A robot's torso shell, with its touchscreen and switches, hangs on a 40 mm wide square mast, and this part joins the two. Take the middle of the torso's four fixings as datum. They are M6 standoffs, 60 mm long, 194 mm apart across and 84 mm apart in height. The mast offers two M8 bolts on its centre line, 51 mm above and 39 mm below the datum. A brace bonded into the torso's front is also held here by two M4 screws, 50 mm to each side and 39 mm below; glue leaves its position uncertain by half a millimetre. Staff may push on the screen with 100 N.

All fixings lie in one plane, so a flat laser-cut sheet does the job with no bending: 3 mm aluminium 5052-H32, 216 × 124 mm with 11 mm corners, deburred and left bare.

The standoffs sit 77 mm outside the mast's edge. A push of 100 N in the middle of the screen puts 50 N on each side. The weakest section is at the inner edge of the two 56 × 56 mm windows, where two strips of 34 mm remain: 50 × 69 / 102 = 34 MPa, far below this alloy's yield. The ends move by about 0.7 mm.

A push at a corner of the glass is worse. The glass measures 154 × 86 mm about the datum, so one standoff then takes 100 × 174 / 194 × 85 / 84 = 91 N. If a single strip carries it, the stress is 91 × 69 / 51 = 123 MPa, still below the yield of about 190 MPa, and that corner moves by about 2.5 mm. This is acceptable, as the screen's back stands 30 mm clear of the plate.

The M8 bolts get 9 mm holes and the standoffs' screws 6.6 mm. The brace's M4 screws get 5.5 mm holes, which give 0.75 mm each way and so take up the spread of the glued joint.

CAD program (build123d, mm):

```python
"""Back plate. Carries the torso on four standoffs."""

from build123d import *

CLEAR = {3: 3.4, 3.5: 3.9, 4: 4.5, 5: 5.5, 6: 6.6, 8: 9}  # clearance holes
BRACE_Z = 1046
BRACE_X = 50
SCREEN_Z = 1085
FRAME_BOLTS = (194, 84)
SHOULDER_Z = 1091
MAST = 40
BEAM_PITCH = 90
PLATE_T, BACK_PLATE, BACK_PLATE_WINDOW = 3, (216, 124, 11), (56, 56, 10)


def grid(across, along, x=0, y=0):
    """The four corners of a rectangle."""
    return [(x + i * across / 2, y + j * along / 2) for i in (1, -1) for j in (-1, 1)]


BRACE_SPOTS = [(BRACE_X, BRACE_Z), (-BRACE_X, BRACE_Z)]

with BuildPart() as plate:
    with BuildSketch():
        RectangleRounded(*BACK_PLATE)
        with GridLocations(MAST + BACK_PLATE_WINDOW[0] + 16, 0, 2, 1):
            RectangleRounded(*BACK_PLATE_WINDOW, mode=Mode.SUBTRACT)
        with Locations(*grid(*FRAME_BOLTS)):
            Circle(CLEAR[6] / 2, mode=Mode.SUBTRACT)
        with Locations((0, SHOULDER_Z - SCREEN_Z)), GridLocations(0, BEAM_PITCH, 1, 2):
            Circle(CLEAR[8] / 2, mode=Mode.SUBTRACT)
        with Locations(*[(x, z - SCREEN_Z) for x, z in BRACE_SPOTS]):
            Circle(CLEAR[5] / 2, mode=Mode.SUBTRACT)  # M4, with play for the bonded brace
    extrude(amount=PLATE_T)

result = plate.part
```
